Between a rope sheave and its fixed pin, this bearing carries 39.2 kN at about 18 turns a minute, for a few minutes at a time. The sheave's bore is 48 mm and its hub 39.2 mm long; the pin's journal is 34.8 mm, and grease arrives through a 3 mm hole in the pin at mid-length, on the unloaded side. Mud and rain reach the ends, the bearing must not creep in the sheave, and 4,000 are wanted each year.

Slow, heavy and short running suits a greased plain bearing, so this is phosphor bronze, turned, bored and grooved in one chucking from tube.

The outside is 48.09 mm, a press fit of 0.09 mm that stops it creeping. Pressing closes the bore by roughly 0.07 mm, so it is bored 35 mm and keeps about 0.13 mm on the 34.8 mm journal.

An inner groove at mid-length, 2 mm wide and 1 mm deep, lies over the pin's grease hole and carries grease all round to the loaded side.

The length matches the hub. Less the groove and the 0.3 mm chamfers, 36.6 mm bears: 39,240 / (35 × 36.6) = 31 MPa. There is no seal. Fresh grease pushes the dirt out at the ends, so its life depends on greasing.

The part in CadQuery (millimetres):

```python
"""Bushing."""

import cadquery as cq

HUB_W = 39.2
SHEAVE_BORE = 48
BUSH_D, BUSH_BORE, BUSH_CHAMFER = SHEAVE_BORE + 0.09, 35, 0.3  # press fit
GREASE_GROOVE_W, GREASE_GROOVE_D = 2, 37

bush = (
    cq.Workplane("XY")
    .cylinder(HUB_W, BUSH_D / 2)
    .faces(">Z")
    .workplane()
    .hole(BUSH_BORE)
    .edges("%CIRCLE")
    .chamfer(BUSH_CHAMFER)
    .cut(cq.Workplane("XY").cylinder(GREASE_GROOVE_W, GREASE_GROOVE_D / 2))
)

result = bush
```
